Background: a crane's hoist has two rope drums on one keyed shaft. Each drum is a hollow shell, and a part of this kind at either end connects it to the shaft.

- Shaft: 60 mm, with keys 18 wide that stand 4 mm out of it. Each key reaches at least 38 mm into the part, counting its rounded end of 9 mm radius.
- Shell: bored to 260 mm at both ends, 45 mm deep at the shallower one. It is low-carbon structural steel and will never be taken off again.
- Peak load per drum: 9.6 kN of rope pull at 150 mm radius, shared by two parts.
- The shell must run true with the shaft.
- Four a crane, 160 a year.

The key sets the thickness. Peak torque is 9.6 × 0.15 = 1.44 kN m a drum, so each disc passes 0.72 kN m, or 24 kN at the shaft's surface. On a key face 4 mm high and about 30 long that is 200 MPa, which S355 stands. The disc therefore uses the full 45 mm depth of the seat.

S355 also welds readily to the shell. The rim is turned to 259.9, a sliding fit in the 260 bore, so the seat centres the shell before the weld is laid. Rim and bore are turned about one axis for true running, and the keyway is then broached through.

Four 50 mm holes on a 150 circle take 2.8 kg out of each disc. Rim and bore have 1 mm chamfers, which help the disc into the shell and on to the shaft.

The part in CadQuery (millimetres):

```python
"""Drum disc."""

import cadquery as cq

SHAFT_D = 60
SHAFT_KEY = (18, 11, 90, 7)
DRUM_SEAT = 260
DISC_T = 45


def keyway_top(key, diameter):
    return diameter / 2 - key[3] + key[1] + 0.3


bore, rim = SHAFT_D / 2, DRUM_SEAT / 2 - 0.05

disc = (
    cq.Workplane("XY")
    .circle(rim)
    .circle(bore)
    .extrude(DISC_T)
    .edges("%CIRCLE")
    .chamfer(1)
)

keyway = cq.Workplane("XY").box(
    keyway_top(SHAFT_KEY, SHAFT_D), SHAFT_KEY[0], DISC_T, centered=(False, True, False)
)

result = (
    disc.cut(keyway)
    .faces(">Z")
    .workplane(origin=(0, 0, DISC_T))
    .polarArray(150 / 2, 45, 360, 4)
    .hole(50)
)
```
